On the front of a white robot body an upright light strip ends in mid-air. We want a black foot that carries its line down to the body's lower rim and spreads there. Datum: robot axis and floor. The strip above is 19 mm wide, stands 3.5 mm proud of the body and ends at 320 mm high. The body's rim is at 222 mm, with an open sensor slot below it that must stay clear. On the centre line the body's face is 238 mm from the axis at 222 mm high, 227 at 250, 215 at 275, 207 at 300 and 202 at 320. Across, it curves with a radius of about 430 mm at the bottom and 325 mm at the top. Nothing pulls on the foot, but it is wiped daily with disinfectant and no screws may show. 300 a year.

The back of this piece has to follow a face that flares out 35 mm over its height and also curves across. At 300 a year a mould for one trim is hard to justify, so it is sintered in PA12, standing upright, then filled and painted gloss black.

It starts 19 mm wide at 320 mm, level with the strip, and widens in one smooth curve to 52 mm at 223 mm. It stops 1 mm above the rim, so nothing hangs into the sensor slot.

The front stands 3.5 mm proud, flush with the strip. The back is set off 0.15 mm for glue, which leaves a shell about 3.35 mm thick. The whole back is bonding surface, so it needs no screws or pegs.

The part in build123d (millimetres):

```python
"""Strip foot."""

import functools
import math
from build123d import *

def sin(angle):
    return math.sin(math.radians(angle))


def cos(angle):
    return math.cos(math.radians(angle))


def both(*points):
    """Each point and its mirror image in x."""
    return [(s * p[0], *p[1:]) for p in points for s in (1, -1)]


BOND = 0.15
BULGE, PLAN_ARC = 20, 15  # the base's corners stand this far outside its circle; half the angle of a side's arc
SKIRT_Z1 = 222
BODY_ARC = ((189, 480), (183.8, 660), (173.5, 900))  # radius and height of the round body
FLARE = ((208, 239, 20), (222, 238, 20), (234, 235, 19.7), (250, 227, 19), (275, 215, 17), (300, 207, 14.5), (330, 200.5, 11.5), (370, 195, 7.8), (410, 192, 4.3), (450, 190.2, 1.5))  # height, half width, bulge
ROUND_ROWS = range(480, 751, 30)  # heights at which the bell is round
STRIP_HALF = 9.5
STRIP_PROUD = 3.5
STRIP_FOOT = 26
LENS_Z0 = 320
FAR = 600  # beyond every shell
FRONT = Plane.XZ  # sketches as seen from the front: x across, y up; extruded toward the viewer


def plan_radii(half, bulge):
    """Radius of a side and of a corner of the base's outline."""
    step = bulge / ((math.sqrt(2) - 1) * sin(PLAN_ARC) + cos(PLAN_ARC) - 1)
    corner = half - step * (1 + sin(PLAN_ARC) - cos(PLAN_ARC))
    return corner + step, corner


def plan(half, bulge=BULGE, z=0):
    """The base's outline of eight tangent arcs; without bulge it is a circle."""
    side, tip = plan_radii(half, bulge)[0], (half + bulge) * cos(45)
    x, y = half - side * (1 - cos(PLAN_ARC)), side * sin(PLAN_ARC)
    arcs = (((x, -y), (half, 0), (x, y)), ((x, y), (tip, tip), (y, x)))
    return Wire([Edge.make_three_point_arc(*(Vector(*p, z).rotate(Axis.Z, turn) for p in arc)) for turn in (0, 90, 180, 270) for arc in arcs])


def body_radius(z):
    return sum(r * math.prod((z - other) / (height - other) for _, other in BODY_ARC if other != height) for r, height in BODY_ARC)


def bell_rows(wall):
    """The bell's sections, set in by wall square to its surface."""
    rows = [*FLARE, *((z, body_radius(z), 0) for z in ROUND_ROWS)]
    out = []
    for k, (z, half, bulge) in enumerate(rows):
        a, b = rows[max(k - 1, 0)], rows[min(k + 1, len(rows) - 1)]
        side, corner = (b[1] - a[1]) / (b[0] - a[0]), (b[1] + b[2] - a[1] - a[2]) / (b[0] - a[0])
        lean = math.atan(side)
        out.append((z + wall * math.sin(lean), half - wall * math.cos(lean), bulge and bulge + wall * (math.cos(lean) - math.hypot(1, corner) + corner * math.sin(lean))))
    return out


@functools.cache
def bell_body(wall):
    return Solid.make_loft([plan(half, bulge, z) for z, half, bulge in bell_rows(wall)])


with BuildPart() as foot:
    with BuildSketch(FRONT):
        with BuildLine():
            flank = Spline((STRIP_HALF, LENS_Z0), (STRIP_HALF + 3.5, (LENS_Z0 + SKIRT_Z1) / 2 - 8), (STRIP_FOOT, SKIRT_Z1 + 1), tangents=((0, -1), (0.7, -1)))
            mirror(flank, Plane.YZ)
            Line(*both((STRIP_HALF, LENS_Z0)))
            Line(*both((STRIP_FOOT, SKIRT_Z1 + 1)))
        make_face()
    extrude(amount=FAR)
    add(bell_body(-STRIP_PROUD), mode=Mode.INTERSECT)
    add(bell_body(-BOND), mode=Mode.SUBTRACT)

result = foot.part
```
